We need the short posts that carry a delivery robot's upper body over its lidar bay. Take the top face of the lower plate as datum. The underside of the upper plate lies 62 mm above it. Both plates are 4 mm thick and have a 10.1 mm hole on the post's axis, which must centre it.

Each post bears up to 175 N of weight. A guest pushing the robot's top adds 270 N up or down and 38 N sideways. For service the whole upper body lifts off, with the posts released from below. It is dry indoors. Four go into each robot, 4,000 a year.

The 62 mm between the plates must repeat on all four posts, so I turn both shoulders on aluminium bar. The post is 16 mm thick, which leaves a 3 mm wide shoulder round each 10 mm spigot.

The spigots centre the post in the 10.1 mm holes. They are 3.5 mm long in a 4 mm plate, so a screw head clamps the plate and not the spigot. Each end has an M6 thread 20 mm deep; a flanged head spans the hole, and the lower screw comes out from below.

Strength is no issue: 38 N × 31 mm = 1.2 N m bends the drilled section with 3 MPa. Anodising protects the surface; the threads are masked.

The model, in CadQuery:

```python
"""Stub post, upright. z = 0 is the lower spigot's end, 3.5 mm below the top face of the lower plate."""

import cadquery as cq

BIG_WALL = 4
SLOT_Z = 308
BODY_Z = 374
PLATE = 4
MID_Z = SLOT_Z - BIG_WALL
DECK_Z = BODY_Z - BIG_WALL
STUB_D = 16
THREAD_DEEP = 20
SPIGOT = (10, 3.5)

STUB_L = DECK_Z - PLATE - MID_Z

# a spigot, the length between the plates, a spigot
post = (
    cq.Workplane("XY")
    .circle(SPIGOT[0] / 2)
    .extrude(SPIGOT[1])
    .faces(">Z")
    .workplane()
    .circle(STUB_D / 2)
    .extrude(STUB_L)
    .faces(">Z")
    .workplane()
    .circle(SPIGOT[0] / 2)
    .extrude(SPIGOT[1])
)

# both ends chamfered
post = post.faces("<Z or >Z").edges().chamfer(0.5)

# tapped ends
post = post.faces("<Z").workplane().hole(6, THREAD_DEEP)
post = post.faces(">Z").workplane().hole(6, THREAD_DEEP)

result = post
```
